- The middle pivot of a scissor jack, where the inner pair of links turns against the outer pair through 40 degrees.
- Datum: the jack's middle plane; everything is the same on both sides.
- Inner links: bushes of 28 mm bore, steel-backed PTFE, from 36 to 51 mm.
- Outer links: plates 15 mm thick, from 52 to 67 mm, with reamed 25 mm holes. They do not turn on the shaft; it must hold them together at this spacing, and come apart for service.
- Load: up to 60 kN on each side, inner link against outer link.
- Slow movement, greased, in a damp garage.
- 1,500 a year.

Each side's load passes from the inner link to the outer link over 16 mm, so the shaft bends with 60 kN × 16 mm = 960 N·m. At 27.95 mm in diameter that is 448 MPa. S355 would yield, so it is 42CrMo4, turned from bar that is already heat treated. The running surface is ground for the PTFE bushes, and the shaft is zinc plated.

The middle is 27.95 mm in diameter and 104 mm long, and its shoulders set the outer links' spacing. The ends are 24.95 mm and 14.5 mm long, half a millimetre short of the plate's thickness, so a washer and an M10 screw in each end clamp the plate against the shoulder and not against the shaft's end. Chamfers of 1 mm lead it into the plates.

The part in CadQuery (millimetres):

```python
"""Centre shaft."""

from math import radians, tan
import cadquery as cq

PLATE_T = 15
OUTER_Y = 59.5
PIN_D = 25
PLAY = 0.05
MAIN_PIN_D = 28
OUTER_GAP = OUTER_Y - PLATE_T / 2
POINT = tan(radians(31))  # of a 118 degree drill


def tapped(d, pitch, length):
    """The cutter of a tapped hole, from the origin up along Z."""
    r = round(d - pitch + 0.001, 1) / 2
    depth = length + 2.5 * pitch
    return (
        cq.Workplane("XZ")
        .polyline([(0, 0), (d / 2, 0), (d / 2, length), (r, length), (r, depth), (0, depth + r * POINT)])
        .close()
        .revolve(360, (0, 0, 0), (0, 1, 0))
    )


JOURNAL = (PIN_D - PLAY, PLATE_T - 0.5)
half = OUTER_GAP + JOURNAL[1]

# A stepped pin, centred on its length, with chamfered ends
pin = (
    cq.Workplane("XY")
    .circle(JOURNAL[0] / 2)
    .extrude(half, both=True)
    .union(cq.Workplane("XY").circle((MAIN_PIN_D - PLAY) / 2).extrude(OUTER_GAP, both=True))
    .faces("<Z or >Z")
    .edges()
    .chamfer(1)
)

centre_hole = tapped(10, 1.5, 20).translate((0, 0, -half))

result = pin.cut(centre_hole).cut(centre_hole.mirror("XY"))
```
